One clear piece is to glaze the windscreen, side and rear openings of a toy truck's steel cab, held only by being trapped between the cab's roof and the interior below. Taking x back from the front axle, y from the centre line and z up from the floor, the interior offers a ledge at z = 38.5 with a lip 1.2 mm high, set 1.55 mm or more inside the cab's inner walls; those walls are at y = ±22.7 at the ledge and ±21.3 under the roof, at z = 56.9, with side recesses about 1 mm deep that lean in by 1 degree, their floors running from x = -8.7 to 5.8 and up from z = 41. At z = 40.5 the cab's inner faces are at x = 14.2 behind and, on the centre line, x = -23.8 in front, where the cab bows back 1.3 mm towards the sides. From there up the screen leans back 21 degrees and the back wall forward 12. The roof's front edge is at x = -10.7 in the middle and -9.3 at the sides, and the roof's steel is 0.61 mm thick. It must not crack when the truck is dropped from 850 mm, and 200,000 are needed each year.

Polycarbonate is clear and survives knocks that would crack polystyrene. The piece is a bubble with 1.2 mm walls, open below, moulded in a polished two-plate tool. Its walls follow the cab's leaning faces, so they release freely; the side recesses have the least draft, 1 degree.

I leave 0.25 mm to the steel all round and 0.35 mm under the roof, so the painted shell drops over it. A 2 mm pip on top stands 0.4 mm high, and the roof therefore presses it by 0.05 mm. That is less than the parts will vary, so some windows may have slight play.

The rim drops over the interior's lip with 0.1 mm of play. At the foot of the back wall a flat stands 0.6 mm clear of the cab, which gives room for a gate stub of up to 0.5 mm. A low rib runs ahead of the roof's front edge.

The model, in FreeCAD:

```python
"""Window. One clear bubble: windscreen, side and rear panes."""

import FreeCAD as App
import Part
from FreeCAD import Vector
from math import asin, atan, cos, degrees, radians, tan

SKIN = 0.61
WALL = 1.2
PLAY, HEADROOM = 0.25, 0.35  # round and above the trapped mouldings
SLIP = 0.1  # spare gap between the gate's stub and the cab
VESTIGE = 0.5  # the most that a trimmed gate stands proud
NOSE_Z = 25
SILL_Z = 40.5
ROOF_Z = 57.5
NOSE_X, NOSE_LEAN, SCREEN_LEAN, BOW = -24.5, 19.5, 21, 1.3  # NOSE_X and BACK_X: at the sill
BACK_X, BACK_LEAN, BACK_TOP_LEAN = 14.8, 4.5, 12
CAB_ROWS = [(13, 25.3), (NOSE_Z, 25), (27.5, 24.3), (35.5, 24), (36.7, 23.5), (SILL_Z, 23.2), (ROOF_Z, 21.9)]  # height, half width
CORNER_R, ROOF_R = 3, 2.2
PILLAR_X, ROOF_EDGE_HALF = (-14.3, -9.3), 19  # PILLAR_X: at the sill and at the roof
RECESS_Y, RECESS_X, RECESS_RUN = 22.2, (-8.7, 5.8), (-2, 5, -2)  # RECESS_RUN: front, back and lower ramp, per mm of depth
LEDGE_Z = 38.5
PIP_X, PIP_D, PRELOAD = 1.5, 2, 0.05  # the cab's roof presses on this pip, and so holds window and interior down


def slope(angle):
    return tan(radians(angle))


def nose_x(z):
    return NOSE_X + (z - SILL_Z) * slope(NOSE_LEAN if z < SILL_Z else SCREEN_LEAN)


def back_x(z):
    return BACK_X - (max(z, NOSE_Z) - SILL_Z) * slope(BACK_LEAN if z < SILL_Z else BACK_TOP_LEAN)


def outline(arcs):
    """A closed wire through arcs of (x, y, z, radius, start angle, end angle), with straight lines across the gaps."""
    curves = [Part.makeCircle(r, Vector(x, y, z), Vector(0, 0, 1), start, end) for x, y, z, r, start, end in arcs]
    edges = []
    for curve, following in zip(curves, curves[1:] + curves[:1]):
        edges.append(curve)
        p, q = curve.valueAt(curve.LastParameter), following.valueAt(following.FirstParameter)
        if p.distanceToPoint(q) > 1e-6:
            edges.append(Part.makeLine(p, q))
    return Part.Wire(edges)


def hull(rows, inset, corner_r, top_r):
    """The cab's bowed, leaning body through rows of (height, half width), with nose and back set in."""
    plans = []
    for z, half in rows:
        front, back = nose_x(z) + inset / cos(radians(SCREEN_LEAN)), back_x(z) - inset
        bow_r = (half**2 + BOW**2) / (2 * BOW)
        bow_x = front + bow_r
        side = half - corner_r
        turn = asin(side / (bow_r - corner_r))  # half the angle of the bow between its corners
        corner_x = bow_x - (bow_r - corner_r) * cos(turn)
        turn = degrees(turn)
        plans.append(
            outline(
                [
                    (corner_x, side, z, corner_r, 90, 180 - turn),
                    (bow_x, 0, z, bow_r, 180 - turn, 180 + turn),
                    (corner_x, -side, z, corner_r, 180 + turn, 270),
                    (back - corner_r, -side, z, corner_r, 270, 360),
                    (back - corner_r, side, z, corner_r, 0, 90),
                ]
            )
        )
    body = Part.makeLoft(plans, True, True)
    top = max(body.Faces, key=lambda face: face.CenterOfMass.z)
    return body.makeFillet(top_r, top.Edges)


def recesses(inset):
    """The two side windows' recesses. Their ramps run along the draw, and fade out toward the roof."""
    floor = App.Placement(Vector(0, inset - RECESS_Y, SILL_Z), App.Rotation(Vector(1, 0, 0), 90 - 1))
    outlines = []
    for depth in (0, 1.5):
        front, back, foot = (edge + run * depth for edge, run in zip((*RECESS_X, 0.5), RECESS_RUN))
        r = 1 + depth
        wire = outline(
            [
                (front + r, foot + r, depth, r, 180, 270),
                (back - r, foot + r, depth, r, 270, 360),
                (back - r, 22 - r, depth, r, 0, 90),
                (front + r, 22 - r, depth, r, 90, 180),
            ]
        )
        wire.Placement = floor
        outlines.append(wire)
    recess = Part.makeLoft(outlines, True)
    return recess.fuse(recess.mirror(Vector(0, 0, 0), Vector(0, 1, 0)))


def cab_half(z):
    """Half the cab's width at a height."""
    (z0, y0), (z1, y1) = next(pair for pair in zip(CAB_ROWS, CAB_ROWS[1:]) if z <= pair[1][0])
    return y0 + (y1 - y0) * (z - z0) / (z1 - z0)


WINDOW_TOP = ROOF_Z - SKIN - HEADROOM


def glazing(heights, inset, top_r):
    """A body that follows the cab's inside through these heights, set in from the window's outer face."""
    under = SKIN + PLAY + inset
    body = hull([(z, cab_half(z) - under) for z in heights], under, CORNER_R - inset, top_r).cut(recesses(under))
    flat = Part.makeBox(50, 100, 100, Vector(0, -50, -50)).rotated(Vector(0, 0, 0), Vector(0, 1, 0), -1)
    flat = flat.translated(Vector(back_x(LEDGE_Z) - SKIN - SLIP - VESTIGE - inset, 0, LEDGE_Z))  # below the rear pane: room for the gate
    return body.cut(flat)


# the rib in front of the roof's edge
x, half = PILLAR_X[1] - 1.8, ROOF_EDGE_HALF - 0.5
radius = (half**2 + BOW**2) / (2 * BOW)
end_angle = degrees(2 * atan(BOW / half))
centre_x = x - BOW + radius
foot, crest = WALL / 2, WALL / 2 - SKIN * slope(15)  # half widths
centre, up = Vector(centre_x, 0, WINDOW_TOP), Vector(0, 0, 1)
section = [(-radius - foot, 0), (-radius + foot, 0), (-radius + crest, SKIN), (-radius - crest, SKIN), (-radius - foot, 0)]
rib = (
    Part.Face(Part.makePolygon([centre + Vector(px, 0, pz) for px, pz in section]))
    .revolve(centre, up, 2 * end_angle)
    .rotated(centre, up, -end_angle)
)
rib_end = Part.makeCone(foot, crest, SKIN, centre - Vector(radius, 0, 0), up, 180)
other_end = rib_end.mirror(Vector(0, 0, 0), Vector(0, 1, 0))
rib = rib.multiFuse([rib_end.rotated(centre, up, -end_angle), other_end.rotated(centre, up, end_angle)]).removeSplitter()

pip_height = HEADROOM + PRELOAD
pip = Part.makeCone(PIP_D / 2, PIP_D / 2 - pip_height * slope(30), pip_height, Vector(PIP_X, 0, WINDOW_TOP))

result = (
    glazing((LEDGE_Z, SILL_Z, WINDOW_TOP), 0, ROOF_R - 0.3)
    .fuse(rib)
    .fuse(pip)
    .cut(glazing((LEDGE_Z, SILL_Z, WINDOW_TOP - WALL), WALL, ROOF_R - 0.3 - WALL))
    .removeSplitter()
)
Part.show(result)
```
